Lower half of a mains curling iron's handle, 100,000 a year: with the upper half it forms a round grip, 28 mm across at the front face (the datum), 24.5 mm from 43 to 90 mm, and 22.4 mm at 132.5 mm, where a snap ring with an 18.5 mm lip joins both. It grips an 18 mm spigot 14 mm long, and supports a live board 18.6 mm wide on the joint plane from 16 to 103 mm, a contact disc 18.8 x 1.5 mm at 116.5 mm, and a cord rotor's groove at 134.5 mm (2.2 mm wide, 10.4 mm at its floor), which pulls with 30 N. Screws of 2.9 mm rise at 7 and 108 mm into the upper half's 5.7 mm bosses, the rear one ending on the joint plane; the upper rim has a rebate 1.05 to 2.7 mm under the surface and 2.7 mm high, and live parts need 5 mm of surface to screws and joint.

Live parts behind a thin wall call for flame-retardant polycarbonate, injection moulded with a 2.1 mm wall. All ribs stand square to the joint plane, so the shell draws in one direction.

Two ribs at the front are bored about 0.04 mm tight on the spigot's radius. Four more carry the board on the joint plane, with a way for wires beneath. A pair holds the disc, and a 1.85 mm rib runs in the rotor's groove and takes the cord's pull.

Insulation shapes the rest. A lip 2.5 mm high and 1.3 mm thick at its root stands in the upper rim's rebate, so the way out through the joint climbs over it. At the rear screw the boss rises 4.5 mm above the joint as a collar round the upper boss, which lengthens the way from the board to the screw. Both screw heads sink into 6 mm wells. Behind the grip, a neck with a 0.45 mm barb takes the snap ring.

The model, in CadQuery:

```python
"""Lower shell. Its rear boss rises as a collar round the upper one, and its lip stands higher than the board."""

from math import radians, tan
import cadquery as cq

DRAFT, SEAM, PLAY = 0.75, 0.1, 0.15
SPIGOT_R = 9
SPIGOT_END = 14
HANDLE_END = 132.5
GRIP = [(0, 14), (28, 13.8), (43, 12.25), (90, 12.2), (HANDLE_END, 11.2)]
WALL = 2.1
SKIN = 1.05
RIB = 1.2
LIP_H = 2.5
LIP_T = 1.3
LIP_BACK, REBATE_H = SKIN + PLAY + LIP_T, LIP_H + 2 * SEAM
SEAT_RIBS, BOARD_RIBS, WIRE_WAY = (1, 12.5), (18.5, 35, 63, 101), 4.5
FRONT_SCREW = 7
REAR_SCREW = 108
BOSS_D = 6
SCREW_HOLE = 3.2
WELL_D = 6
NEST_H, NEST_BORE = 4.5, BOSS_D - 0.3 + 2 * PLAY
FRONT_SEAT = -11.2
REAR_SEAT = -2
SADDLE_TOP = -7.5
SEAT_CRUSH = 0.04
NECK_R, NECK_L, NECK_BORE = 8.8, 3.8, 7.6
RING_SEAT, RING_SEAT_W, SNAP, SNAP_L, SNAP_W = 9.2, 9, 0.45, 1.2, 5
DISC_X = 116.5
DISC_T = 1.5
DISC_R = 9.4
DISC_SEAT = 8.6
GROOVE_R = 5.2
GROOVE_X = 134.5
GROOVE_W = 2.2


def turned(*outline):
    """An outline of (x, radius) turned about the axis."""
    return cq.Workplane("XY").polyline(outline).close().revolve(360, (0, 0, 0), (1, 0, 0))


def post(x, y, start, end, d):
    """A round along Z, d across at its end and wider toward its start."""
    height = abs(end - start)
    cone = cq.Solid.makeCone(
        d / 2 + height * tan(radians(DRAFT)), d / 2, height, cq.Vector(x, y, start), cq.Vector(0, 0, end - start)
    )
    return cq.Workplane(obj=cone)


def slab(x, t, root, tip, w=40):
    """A rib across the axis, t thick at its tip."""
    wide = t / 2 + abs(root - tip) * tan(radians(DRAFT))
    outline = [(x - wide, root), (x + wide, root), (x + t / 2, tip), (x - t / 2, tip)]
    return cq.Workplane("XZ", origin=(0, w / 2, 0)).polyline(outline).close().extrude(w)


def rod(r, start, end):
    return cq.Workplane("YZ", origin=(start, 0, 0)).circle(r).extrude(end - start)


def below(z):
    """All the room under a height."""
    return cq.Workplane("XY", origin=(0, 0, z)).rect(400, 60).extrude(-60)


def grip_face(under):
    a, b, c, d, e = [cq.Vector(x, r - under, 0) for x, r in GRIP]
    return (
        cq.Workplane("XY")
        .moveTo(0, 0)
        .lineTo(a.x, a.y)
        .lineTo(b.x, b.y)
        .spline([c], tangents=[(b - a).normalized(), (d - c).normalized()], scale=False, includeCurrent=True)
        .lineTo(d.x, d.y)
        .tangentArcPoint(e, relative=False)
        .lineTo(e.x, 0)
        .close()
    )


def grip(under=0):
    """The handle's outer form, or one that lies under it."""
    return grip_face(under).revolve(360, (0, 0, 0), (1, 0, 0)).rotate((0, 0, 0), (1, 0, 0), -5)


def rim_strip(outer, inner, high):
    """A band along both rims, between two depths under the outer face: drafted inside, and following that face outside."""
    start = 2 + 2 * (outer - SKIN)
    end = HANDLE_END - WALL - 2 * (outer - SKIN) - 0.5
    return (
        grip_face(0)
        .extrude(4 * high)
        .cut(grip_face(inner).extrude(4 * high))
        .translate((0, 0, -2 * high))
        .intersect(cq.Workplane("XY").box(end - start, 40, 40, centered=(False, True, True)).translate((start, 0, 0)))
        .rotate((0, 0, 0), (1, 0, 0), -DRAFT)
        .intersect(below(high))
        .mirror("XZ", union=True)
        .intersect(grip(outer))
    )


def spigot_seat(x):
    return SPIGOT_R - SEAT_CRUSH - x / 100


def spigot_bed():
    return turned((0, 0), *[(x, spigot_seat(x)) for x in (0, SPIGOT_END)], (SPIGOT_END, 0))


def shell_ribs():
    """Cross ribs as (x, thickness, radius of the seat); the front screw draws the first two tight on the spigot."""
    slot = (DISC_T + RIB) / 2 + 0.1
    return [
        *[(x, RIB + 0.3, spigot_seat(x)) for x in SEAT_RIBS],
        *[(x, RIB, WIRE_WAY) for x in BOARD_RIBS],
        *[(DISC_X + DISC_T / 2 + s * slot, RIB - 0.2, DISC_SEAT) for s in (1, -1)],
    ]


def half_shell():
    """The skin, the neck for the end ring, the ribs, and the rib that runs in the rotor's groove."""
    end, tail = HANDLE_END, HANDLE_END + NECK_L
    half = grip().cut(grip(WALL)).union(
        turned(
            (end - WALL, NECK_BORE),
            (end - WALL - 0.2, GRIP[-1][1] - 1),
            (end, GRIP[-1][1] - 1),
            (end, NECK_R),
            (tail, NECK_R),
            (tail, NECK_BORE),
        )
    )
    # seat and barb: the ring goes oval over them
    for start, r, w in ((end, RING_SEAT, RING_SEAT_W), (end + SNAP_L + SEAM, RING_SEAT + SNAP, SNAP_W)):
        ring = turned((start, NECK_R - 0.5), (start, r), (tail - 1.6, r), (tail, NECK_R), (tail, NECK_R - 0.5))
        half = half.union(ring.intersect(slab(end + 2, 6, -12, 12, w)))
    half = half.intersect(below(0))
    for x, t, seat in shell_ribs():
        half = half.union(slab(x, t, -15, 0).intersect(grip(WALL - 0.5)).cut(rod(seat, x - 2, x + 2)))
    return half.union(
        slab(GROOVE_X, GROOVE_W - 0.35, -10, 0)
        .intersect(rod(NECK_BORE + 0.5, end, tail))
        .cut(rod(GROOVE_R + PLAY, end, tail))
    )


# room for the contact plate
plate_room = (
    cq.Workplane("XY")
    .box(DISC_T + 2 * PLAY, 2 * (DISC_R + PLAY), 2 * REBATE_H)
    .translate((DISC_X + DISC_T / 2, 0, 0))
)
shell = half_shell().union(rim_strip(SKIN + PLAY, LIP_BACK, LIP_H).cut(plate_room))

for x, seat, top in ((FRONT_SCREW, FRONT_SEAT, SADDLE_TOP), (REAR_SCREW, REAR_SEAT, NEST_H)):
    shell = (
        shell.union(post(x, 0, -15, top, WELL_D + 2.6).intersect(grip(WALL - 0.8)).cut(spigot_bed()))
        .cut(post(x, 0, -15, seat, WELL_D))
        .cut(post(x, 0, -15, top + 1, SCREW_HOLE))
    )
shell = shell.cut(post(REAR_SCREW, 0, NEST_H + 1, 0, NEST_BORE))

result = shell
```
